A rotor blade of glass-filled nylon is clamped between a metal hub and a metal cap by two M4 screws. Nylon creeps, so the clamping force needs another path. The blade also has to be located in the hub.

- The blade's root is 4.5 mm thick, with a 6.9 mm hole for each screw; this part is pressed in.
- The hub has a seat under each hole, 7 mm wide and 2 mm deep. One is round; the other is a slot 7.6 mm long that points at it and takes up the scatter in the moulded holes' spacing.
- The cap rests on top.
- Each screw clamps with about 3 kN.
- The blade weighs about 55 g, its centre of mass 170 mm from the axis, and turns at up to 2,350 rpm. Two of these parts share the pull.
- 1,200 a year, used outdoors.

The screw's force should run from cap to hub through metal alone. A plain sleeve does that if it is exactly as long as root and seat together: 4.5 + 2 = 6.5 mm.

The outside is 6.98 mm. It presses into the nylon's 6.9 mm hole and slips into the hub's 7 mm seat. The bore is 4.5 mm, clear of the M4 thread, so the sleeve and not the screw takes the side load.

The blade pulls with 0.055 × 0.17 × 246² = about 570 N, or 285 N on each sleeve. On the nylon that is 285 / (6.98 × 4.5) = 9 MPa.

Clamping is the harder case. A 0.3 mm chamfer leads the sleeve into its hole and leaves 16 mm² at that end, so 3 kN gives about 190 MPa. 7075-T6 bears that with more than double in hand. The part is turned from bar, drilled and parted off; facing the second end sets its length.

The model, in CadQuery:

```python
"""Blade bush."""

import cadquery as cq

CLEAR = {3: 3.4, 4: 4.5, 5: 5.5}
ROOT_T = 4.5
SLEEVE_SEAT, SLEEVE_BORE, SLEEVE_SPIGOT = 7, CLEAR[4], 2  # two bushes in each root take the screws' force and locate the blade in the hub
SLEEVE_D = SLEEVE_SEAT - 0.02
SLEEVE_L = SLEEVE_SPIGOT + ROOT_T

bush = (
    cq.Workplane("XY")
    .circle(SLEEVE_D / 2)
    .extrude(SLEEVE_L)
    .faces("<Z")
    .chamfer(0.3)
    .cut(cq.Workplane("XY").circle(SLEEVE_BORE / 2).extrude(SLEEVE_L))
)

result = bush
```
